- Hollow drive shaft inside a robot's forearm, from a spur gear at the rear to a bevel gear at the front.
- Datum: its rear end, where a thrust bearing runs on it. A second thrust bearing runs on the front end, 1,141 mm away.
- Spur gear, keyed, bore 30 mm: from 0.4 to 28.4 mm.
- Rear ball bearing, bore 30 mm: from 32.4 to 45.4 mm; it must slide on the shaft.
- Front ball bearing, the same size, from 1,087.4 to 1,100.4 mm; it alone locates the shaft.
- Bevel gear, keyed, bore 30 mm, from 1,112.4 mm on.
- A 15 mm shaft turns inside, in needle bearings of 21 mm outside diameter and 16 mm length at both ends.
- Halfway, from 590.4 to 614.4 mm, a plastic bush steadies that shaft; two O-rings hold the bush in a 20 mm bore.
- 13.6 N m at peak, 2,060 rpm.
- The shop's lathes take 600 mm.
- 1,000 a year.

Torque hardly matters here: with a 20 mm bore, 13.6 N m gives 16 × 13,600 / (π × 30³ × 0.80) = 3 MPa. Length and speed decide. Between its ball bearings, a bare 30/20 mm tube whirls at about 3,900 rpm. The tube weighs 3.1 kg/m, and the shaft inside, which leans on it halfway, 1.4 kg/m. Together they whirl at about 3,900 × √(3.1 / 4.5) = 3,200 rpm, still well above 2,060.

At 1,141 mm it can't be turned with shoulders in this shop. So I take hardened hollow shafting, ground to 30 mm as bought, and saw it to length. The ends are ground square, as the thrust bearings run on them, and reamed to 21 mm for the needle bearings.

Circlips replace the shoulders. One groove on each side of the front ball bearing locates the shaft, and one just ahead of the spur gear's front face stops the gear. The grooves are only 0.5 mm deep, and are ground into the hard skin.

The two key seats are 5 mm wide, 12 mm long and 3 mm deep, which leaves 2 mm of wall over the 20 mm bore. The rear one runs 0.6 mm over the needle bearing's seat, where 1.5 mm is left. They are milled in V-blocks.

The model, in build123d:

```python
"""Bend shaft. z points forward along it; its rear end, the brief's datum, lies at z = 9.6."""

import math
from collections import namedtuple
from functools import cache
from build123d import *

Cut = namedtuple("Cut", "kind way level at size depth core", defaults=[0])
Turned = namedtuple("Turned", "outside inside threads grooves mouths ramps", defaults=[(), (), (), (), ()])
Teeth = namedtuple("Teeth", "module count z0 z1")
WAYS = {"+X": (1, 0, 0), "-X": (-1, 0, 0), "+Y": (0, 1, 0), "-Y": (0, -1, 0), "+Z": (0, 0, 1), "-Z": (0, 0, -1)}
ACROSS = {"+X": "+Y", "-X": "-Y", "+Y": "-X", "-Y": "+X", "+Z": "+X", "-Z": "-X"}


def spot(way, level, a=0, b=0):
    return Vector({"X": (level, a, b), "Y": (a, level, b), "Z": (a, b, level)}[way[-1]])


def facing(way, level, a=0, b=0):
    """The place on a face whose z points the way that the face looks."""
    return Plane(spot(way, level, a, b), WAYS[ACROSS[way]], WAYS[way]).location


def oblong(a0, a1, b0, b1, r=0):
    """An outline is a list of corners (a, b), or (a, b, radius)."""
    return [(a0, b0, r), (a1, b0, r), (a1, b1, r), (a0, b1, r)]


def disc(r, a=0, b=0):
    return oblong(a - r, a + r, b - r, b + r, r)


PITCH = {3: 0.5, 4: 0.7, 5: 0.8, 6: 1, 8: 1.25, 10: 1.5, 12: 1.75, 16: 2, 20: 2.5}
TAP_DRILL = {3: 2.5, 4: 3.3, 5: 4.2, 6: 5, 8: 6.8, 10: 8.5, 12: 10.2, 16: 14, 20: 17.5}
BEARINGS = {  # kind, bore, outside, width, grams; ball bearings have clearance C3
    "61844-2RS": ("sealed thin-section ball", 220, 270, 24, 2400), "61820": ("thin-section ball", 100, 125, 13, 310),
    "32012": ("tapered roller", 60, 95, 23, 590), "32008": ("tapered roller", 40, 68, 19, 270),
    "BS2-2206-2RS": ("sealed spherical roller", 30, 62, 25, 340), "6020": ("sealed ball", 100, 150, 24, 1250),
    "6910": ("sealed ball", 50, 72, 12, 130), "6006": ("sealed ball", 30, 55, 13, 120),
    "3202": ("double-row angular contact ball", 15, 35, 16, 66), "6002": ("sealed ball", 15, 32, 9, 30)}
CIRCLIPS = {30: (29, 1.5, 1.6, -2.3), 32: (33.7, 1.2, 1.3, 3.2), 62: (65, 2, 2.15, 5.5)}  # shaft snap ring WR 30, and DIN 472: groove diameter, thickness, groove width, width inward
KEY = 5
KEY_LENGTH = 12
KEY_SEAT = 3
LEAD_IN = 0.5
MOUTH, MOUTH_ANGLE = 2, 30  # the long lead-in, which opens 0.6 wider than an O-ring in its groove
MOUTH_FLARE = MOUTH * math.tan(math.radians(MOUTH_ANGLE))
RAMP = (2, 3.5)  # rise and length of the lead-in for a seal's lip, DIN 3760
FOREARM_LENGTH = 1300
WHEEL_COUNT = 70
MODULE = 2
PLANE = {"J4": (42, 58), "J5": (22, 38), "J6": (-8, 8)}
ROLL_WHEEL_TEETH, BEND_WHEEL_TEETH, TWIST_WHEEL_TEETH = (Teeth(MODULE, WHEEL_COUNT, *z) for z in PLANE.values())
THRUST_CAGE = 2
THRUST_WASHER = 2.75
THRUST_WIDTH, THRUST_SEAT, END_FLOAT = THRUST_CAGE + 2 * THRUST_WASHER, 2, 0.1
COLLAR_FRONT = 1110
CROSS = -108  # the bevel gears' apex, from FOREARM_LENGTH
APEX = FOREARM_LENGTH + CROSS
Mitre = namedtuple("Mitre", "count width hub web back")
SMALL_MITRE = Mitre(20, 8, 30, 15, 34)
BEND_ENDS, BEND_JOURNAL, NEEDLE_SEAT, NEEDLE_WIDTH = (THRUST_SEAT + THRUST_WIDTH + END_FLOAT, APEX - SMALL_MITRE.back - THRUST_WIDTH), 30, 21, 16
CLIP_GROOVE, CLIP_THICK, CLIP_SLOT = CIRCLIPS[BEND_JOURNAL][:3]
SHAFT_BEARING = COLLAR_FRONT - BEARINGS["6006"][3]
BEND_SHAFT = Turned([BEND_ENDS[0], (BEND_JOURNAL, BEND_ENDS[1])], [BEND_ENDS[0], (NEEDLE_SEAT, BEND_ENDS[0] + NEEDLE_WIDTH), (20, BEND_ENDS[1] - NEEDLE_WIDTH), (NEEDLE_SEAT, BEND_ENDS[1])],
                    grooves=[(CLIP_GROOVE, z, z + CLIP_SLOT) for z in (BEND_WHEEL_TEETH.z1, SHAFT_BEARING - CLIP_SLOT, COLLAR_FRONT)])
BEND_KEYS = (31, APEX - 63.5)


def key_seats(d, places, length=KEY_LENGTH):
    return [Cut("pocket", "+X", d / 2, oblong(-KEY / 2, KEY / 2, z - length / 2, z + length / 2, KEY / 2), 0, KEY_SEAT) for z in places]


BEND_SHAFT_CUTS = key_seats(BEND_JOURNAL, BEND_KEYS)


def corners(outline):
    """For each corner: where its arc starts, the arc's middle, where it ends, and its radius (negative if it turns right)."""
    arcs = []
    for before, here, after in zip(outline[-1:] + outline[:-1], outline, outline[1:] + outline[:1]):
        p, r = Vector(*here[:2]), here[2] if len(here) == 3 else 0
        back, on = (Vector(*before[:2]) - p).normalized(), (Vector(*after[:2]) - p).normalized()
        half = math.acos(back.dot(on)) / 2
        reach = r / math.tan(half)
        arcs.append((p + back * reach, p + (back + on).normalized() * (r / math.sin(half) - r), p + on * reach, math.copysign(r, on.cross(back).Z)))
    return arcs


def sketch(outline, axis="Z", level=0):
    arcs = corners(outline)
    with BuildSketch({"X": Plane.YZ.offset(level), "Y": Plane.XZ.offset(-level), "Z": Plane.XY.offset(level)}[axis]) as drawn:
        with BuildLine():
            for (start, middle, end, r), following in zip(arcs, arcs[1:] + arcs[:1]):
                if r:
                    ThreePointArc(start, middle, end)
                if (following[0] - end).length > 1e-4:
                    Line(end, following[0])
        make_face()
    return drawn.sketch


def prism(outline, lo, hi, axis="Z", mode=Mode.ADD):
    return extrude(sketch(outline, axis, lo), hi - lo, dir=WAYS["+" + axis], mode=mode)


def spun(profile, mode=Mode.ADD):
    """An outline of (radius, z), turned about z."""
    return revolve(sketch(profile, "Y"), Axis.Z, mode=mode)


def contour(steps, inside=False, teeth=None, mouths=(), ramps=()):
    """The (radius, z) line of turned steps, with a lead-in on each free edge but those of teeth."""
    out = -1 if inside else 1
    line, z, rows = [], steps[0], steps[1:]
    for k, (d, end) in enumerate(rows):
        r = d / 2
        plain = d and not (teeth and d == teeth.module * (teeth.count + 2))
        first, last = (plain and (j in (-1, len(rows)) or out * (d - rows[j][0]) > 3 * LEAD_IN) for j in (k - 1, k + 1))
        rise, length = RAMP if z in ramps else (LEAD_IN, LEAD_IN)
        line += [(r - out * rise, z), (r, z + length)] if first else [(r, z)]
        line += [(r, end - LEAD_IN), (r - out * LEAD_IN, end)] if last else [(r, end)]
        z = end
    if "-Z" in mouths:
        line[:2] = [(line[1][0] + MOUTH_FLARE, steps[0]), (line[1][0], steps[0] + MOUTH)]
    if "+Z" in mouths:
        line[-2:] = [(r, z - MOUTH), (r + MOUTH_FLARE, z)]
    return line


def turn(shape, teeth=None):
    """With teeth, the body inside their rim."""
    outside = contour(shape.outside, teeth=teeth, ramps=shape.ramps)
    inside = contour(shape.inside, True, mouths=shape.mouths) if shape.inside else [(0, outside[0][1]), (0, outside[-1][1])]
    if teeth:
        outside = [(min(r, teeth.module * (teeth.count / 2 - 2)), z) for r, z in outside]
    spun(outside + inside[::-1])
    for d, z0, z1 in shape.grooves:
        spun(oblong(d / 2, max(r for r, z in outside) + 1, z0, z1), Mode.SUBTRACT)


def drill_depth(cut):
    """How deep a hole has its full diameter: taps and reamers need room below their work."""
    return cut.depth + (3 * PITCH[cut.size] if cut.kind == "tap" else 2 if cut.kind == "ream" else 0)


def drill_size(cut):
    return TAP_DRILL[cut.size] if cut.kind == "tap" else cut.size - (0.2 if cut.size <= 13 else 0.5) if cut.kind == "ream" else cut.size


def machine(cuts):
    """face: takes depth of stock off above the level, over a diameter or (width, height); pocket: sinks the outline in at;
    seat: a fitting bore with a lead-in; mouth: its long lead-in; groove: in its wall; bore and spot: flat-bottomed; drill, ream and tap: holes with the drill's point;
    bevel: 45 degrees along a straight edge, with the metal on its right."""
    milled, holes = [], []
    for cut in cuts:
        out = 1 if cut.way[0] == "+" else -1
        if cut.kind == "face":
            milled += [prism(face_outline(cut, *p), cut.level, cut.level + out * cut.depth, cut.way[1], Mode.PRIVATE) for p in cut.at]
        elif cut.kind == "pocket":
            milled.append(prism(cut.at, cut.level, cut.level - out * cut.depth, cut.way[1], Mode.PRIVATE))
        elif cut.kind == "bevel":
            start, end = (spot(cut.way, cut.level, *p) for p in cut.at)
            wedge = prism([(0, -cut.depth), (0, 0), (-cut.depth, 0)], 0, (end - start).length, mode=Mode.PRIVATE)
            milled.append(Plane(start, Vector(WAYS[cut.way]).cross(end - start), end - start).location * wedge)
        else:
            (milled if cut.kind in ("seat", "bore", "spot") else holes).extend(hole_bodies(cut))
    for bodies in (milled, holes):
        if bodies:
            add(bodies, mode=Mode.SUBTRACT)


def face_outline(cut, a, b):
    return oblong(a - cut.size[0] / 2, a + cut.size[0] / 2, b - cut.size[1] / 2, b + cut.size[1] / 2) if isinstance(cut.size, tuple) else disc(cut.size / 2, a, b)


def hole_bodies(cut):
    r = cut.size / 2
    wall = [(r + LEAD_IN, 0), (r, -LEAD_IN), (r, -cut.depth)] if cut.kind == "seat" else [(r + MOUTH_FLARE * (cut.kind == "mouth"), 0), (r, -cut.depth)]
    if cut.kind == "tap":
        wall += [(drill_size(cut) / 2, -cut.depth), (drill_size(cut) / 2, -drill_depth(cut))]
    if cut.kind == "ream":
        wall[-1:] = [(r, -drill_depth(cut)), (drill_size(cut) / 2, -drill_depth(cut))]
    tip = 0.3 * drill_size(cut) if cut.kind in ("drill", "tap", "ream") else 0
    hole = spun([(0, 0), *wall, (0, wall[-1][1] - tip)], Mode.PRIVATE)
    return [facing(cut.way, cut.level, *p) * hole for p in cut.at]


@cache
def make_bend_shaft():
    with BuildPart() as shaft:
        turn(BEND_SHAFT)
        machine(BEND_SHAFT_CUTS)
    return shaft.part


result = make_bend_shaft()
```
